A drone's plastic cover is held at its left and right sides by screws from outside. Your part gives those screws something to bite, and hangs from the frame's upper plate.

Measure from the line where the plate's underside would meet the inside of the cover's wall. The plate's two M3 screws come down 11.5 mm inward of that line, 50 mm apart. From there the wall runs downward and leans outward by 3 degrees. Its two M3 screws enter square to the wall, 9.5 mm down and also 50 mm apart. Nobody can reach a loose nut once the cover is on.

The forces are small: the cover's seal pushing back, and air load. Spray chemicals may get in. Along the wall there's 15 mm of free height under the plate; below that, the cover's soft sponge seal lies on the wall's inside. Quantity: 1,000 a year, two to a drone.

Two faces at a fixed angle, lightly loaded, call for bent sheet: laser-cut, one bend, no tool of its own. I choose 5052-H32 in 1.5 mm, which bends round a 1.5 mm inside radius without cracking and anodises well.

The flange stands at 93 degrees to the base, so it lies flat on the leaning wall and the screws don't pull the plastic out of shape. The base is 19 mm deep and the flange 14.5 mm. That ends 0.5 mm above the seal, so the flange mustn't grow; should the seal sit a little high, its sponge gives way.

Sheet this thin would hold only three turns of an M3 thread. All four holes are therefore 4.25 mm, +0.08/-0, for clinch nuts pressed in before assembly; then no loose nut has to be reached. The shank of the usual M3 clinch nut may measure 4.22 mm, so a 4.2 mm hole could be 0.02 mm too small to let it in. A length of 66 mm leaves 8 mm beyond each hole's centre, enough metal for the nut to grip.

CAD program (FreeCAD, mm):

```python
"""Canopy bracket. Hangs under the upper plate; its flange lies against the canopy's wall. The origin is its outer corner."""

import math
import FreeCAD as App
import Part
from FreeCAD import Vector

DRAFT = 3
BRACKET_T, BRACKET_L, BRACKET_BASE, BRACKET_FLANGE, BRACKET_BEND = 1.5, 66, 19, 14.5, 1.5
BRACKET_PITCH, BRACKET_HOLE, FLANGE_HOLE, CLINCH_HOLE = 50, 11.5, 9.5, 4.25  # clinch holes +0.08/-0: the nut's shank may measure 4.22

lean = App.Rotation(Vector(0, 1, 0), -DRAFT)
tip = lean.multVec(Vector(0, 0, -BRACKET_FLANGE))
back = lean.multVec(Vector(-BRACKET_T, 0, 0))
outer_bend = BRACKET_BEND + BRACKET_T
bend_centre = Vector(-outer_bend * math.tan(math.radians(90 - DRAFT) / 2), 0, -outer_bend)


def bend(radius):
    """The bend's start at the base, its middle and its end at the flange."""
    angles = [math.radians(a) for a in (90, (90 + DRAFT) / 2, DRAFT)]
    return [bend_centre + Vector(radius * math.cos(a), 0, radius * math.sin(a)) for a in angles]


outer, inner = bend(outer_bend), bend(BRACKET_BEND)
base_top, base_bottom = Vector(-BRACKET_BASE, 0, 0), Vector(-BRACKET_BASE, 0, -BRACKET_T)
profile = Part.Wire([
    Part.makeLine(base_top, outer[0]),
    Part.Arc(*outer).toShape(),
    Part.makeLine(outer[2], tip),
    Part.makeLine(tip, tip + back),
    Part.makeLine(tip + back, inner[2]),
    Part.Arc(inner[2], inner[1], inner[0]).toShape(),
    Part.makeLine(inner[0], base_bottom),
    Part.makeLine(base_bottom, base_top),
])
profile.translate(Vector(0, -BRACKET_L / 2, 0))
bracket = Part.Face(profile).extrude(Vector(0, BRACKET_L, 0))

holes = []
for y in (BRACKET_PITCH / 2, -BRACKET_PITCH / 2):
    flange_hole = Part.makeCylinder(CLINCH_HOLE / 2, 3 * BRACKET_T, Vector(-1.5 * BRACKET_T, y, -FLANGE_HOLE), Vector(1, 0, 0))
    flange_hole.rotate(Vector(0, 0, 0), Vector(0, 1, 0), -DRAFT)
    holes.append(flange_hole)
    holes.append(Part.makeCylinder(CLINCH_HOLE / 2, 3 * BRACKET_T, Vector(-BRACKET_HOLE, y, -1.5 * BRACKET_T)))

result = bracket.cut(holes)
Part.show(result)
```
